The lid of a spraying drone is held shut by a toggle hook, which is screwed through a pad onto the drone's curved plastic wall. That wall is only 2 mm thick, too thin to hold a thread, and this part gives the screws their hold from inside. Take the hook's foot as z = 0, with z outward and x down the wall: two 2.9 mm tapping screws stand at x = 17 and 24, with their tips at z = −12. The wall's inner face is doubly curved, with a radius of 110 mm in the x–z plane, and crosses the screws at z = −5.6 and −6.8. The hook pulls 90 N along x when shut and 170 N as it snaps over. Wires run nearby, so no screw tip may be bare. Needed: 150 a year.

One face has to follow a doubly curved wall, and only 150 are needed, so I sinter it in PA12 without a tool. That face stands 0.15 mm off the wall for glue.

The block is 16 × 20 mm with 3 mm corners and ends at z = −14. Its bond of about 310 mm², less corners and holes, sees 170 / 310 = 0.55 MPa when the hook snaps over. Two 2.3 mm pilot holes give the screws 5 to 6 mm more depth than the wall alone. They end at z = −12.7, which is 0.7 mm past the tips, and leave 1.3 mm of nylon below, so the wires never meet a point.

CAD program (FreeCAD, mm):

```python
"""Hook backing, drawn in its place on the drone: z is up from the ground, and the tail lies toward +y. LID_HOOK holds the brief's x and z."""

import math
import FreeCAD as App
import Part
from FreeCAD import Vector

WALL = 2
BOND = 0.1                                   # bond line and slip
WAIST_Z = 423                                # body: widest line
BODY_R, BODY_BULGE = 254, 112
LID_HOOK_AT, LID_HOOK_SLOPE, HOOK_SCREW_LENGTH = Vector(0, 223, 504), 44, 13
HOOK_HOLES = (17, 24)


def sin(a):
    return math.sin(math.radians(a))


def cos(a):
    return math.cos(math.radians(a))


x_dir = Vector(0, sin(LID_HOOK_SLOPE), -cos(LID_HOOK_SLOPE))
z_dir = Vector(0, cos(LID_HOOK_SLOPE), sin(LID_HOOK_SLOPE))
LID_HOOK = App.Placement(LID_HOOK_AT, App.Rotation(x_dir, z_dir.cross(x_dir), z_dir, "ZXY"))


def body_form(inset):
    """The bulge of the body's skin, set in by inset."""
    return Part.makeTorus(BODY_R - BODY_BULGE, BODY_BULGE - inset, Vector(0, 0, WAIST_Z))


inside = body_form(WALL)
holes = HOOK_HOLES

# Bonded behind the shell; it takes the rest of the tapping screws' thread and covers their tips
length, width, depth = abs(holes[1] - holes[0]) + 9, 20, HOOK_SCREW_LENGTH + 1
backing = Part.makeBox(length, width, depth, Vector(sum(holes) / 2 - length / 2, -width / 2, -depth))
backing = backing.makeFillet(3, [e for e in backing.Edges if e.BoundBox.ZLength > depth / 2])
for x in holes:
    hole_depth = HOOK_SCREW_LENGTH - 0.3
    backing = backing.cut(Part.makeCylinder(2.3 / 2, hole_depth, Vector(x, 0, -hole_depth)))
backing = backing.transformed(LID_HOOK.toMatrix())
backing = backing.common(inside.translated(z_dir * (-1.5 * BOND)))

result = backing
Part.show(result)
```
